- Fixed abutment for the screw that tightens a robot's traverse belt, one at each end of the belt.
- Sits on top of a steel box beam with a 6.35 mm wall; the beam's top is the datum.
- The belt's anchor slides on the same surface. Its end face stands 5 mm away before tightening, and has an M5 thread on the belt's centreline, 5 mm up.
- The tightening screw is M5 × 25. Its head bears on the far side of this part, and it needs at least 8 mm of thread in the anchor.
- Pull: 950 N, steady until the anchor is clamped.
- 800 a year.

With 25 mm of screw, a 5 mm gap and 8 mm of thread, 12 mm is left for this block, so it is 12 mm thick. A 5.5 mm hole, 5 mm up, takes the tightening screw square to the anchor.

The pull acts 5 mm above the beam and tries to tip the block: 950 × 5 = 4.75 N m. Two M5 screws stand in the middle of the thickness, 6 mm from the tipping edge, and share 790 N. They are 24 mm apart, which keeps them 6.5 mm clear of the cross hole. That makes the block 38 mm wide, and 12 mm of height covers the hole.

It is a plain piece milled from 6061 bar in two clampings and tumbled. Steel would add nothing at this load.

The part in FreeCAD (millimetres):

```python
"""Jack block."""

import FreeCAD as App
import Part
from FreeCAD import Vector

X, Y, Z = Vector(1, 0, 0), Vector(0, 1, 0), Vector(0, 0, 1)
CLEARANCE = {3: 3.4, 4: 4.5, 5: 5.5, 6: 6.6, 8: 9, 10: 11, 12: 13.5}

ANCHOR_HIGH = 10
STOP_THICK = 12
JACK_GRIP = 12

jack = Part.makeBox(STOP_THICK, 38, JACK_GRIP, Vector(-STOP_THICK / 2, -19, 0))

# Clearance holes
holes = [Part.makeCylinder(CLEARANCE[5] / 2, JACK_GRIP, Vector(0, y, 0), Z) for y in (-12, 12)]
holes.append(Part.makeCylinder(CLEARANCE[5] / 2, STOP_THICK, Vector(-STOP_THICK / 2, 0, ANCHOR_HIGH / 2), X))

result = jack.cut(holes)
Part.show(result)
```
